The exoskeleton's waist belts are drawn forward by hand, each by a D-ring near its end, and then pressed down to close. We need the small piece that ties the ring to the belt, 200 a year.

The ring's straight bar is 4 mm wide and 3.8 thick, with 38 mm clear between its corners. The belt is 38 mm wide and 2 mm thick, and the ring lies flat on its outside. The ring must be able to tilt up for the fingers. Allow a hand pull of 150 N along the belt. The belts lie over clothing and are washed.

A strip of 1 mm webbing does this with no hard parts. It is 34 mm wide, so it sits between the ring's corners with 2 mm to spare on each side and cannot bunch up there.

The strip is about 53 mm long. It folds back round the bar in an eye 5 mm high, and the soft webbing gives enough for the ring to tilt. The upper end then steps down and lies on the lower one for 13 mm, where both are sewn through. The lower end, 20 mm long, gives the flat that is sewn to the belt.

Both layers share the pull: 150 N over 2 × 34 mm² is 2.2 MPa, so the seam matters more than the cloth. Laser cutting suits a synthetic webbing, as it seals the edges against fraying.

The model, in CadQuery:

```python
"""Ring tab."""

import cadquery as cq

width = 34

# Folded round the D-ring's bar and sewn shut.
result = (
    cq.Workplane("XZ")
    # outside of the fold
    .moveTo(0, 0)
    .lineTo(20, 0)
    .tangentArcPoint((20, 7), relative=False)
    .lineTo(16, 7)
    .tangentArcPoint((14, 5), relative=False)
    .lineTo(14, 3)
    .tangentArcPoint((13, 2), relative=False)
    .lineTo(0, 2)
    .close()
    # loop for the bar
    .moveTo(13, 1)
    .lineTo(20, 1)
    .tangentArcPoint((20, 6), relative=False)
    .lineTo(16, 6)
    .tangentArcPoint((15, 5), relative=False)
    .lineTo(15, 3)
    .tangentArcPoint((13, 1), relative=False)
    .close()
    .extrude(width / 2, both=True)
)
```
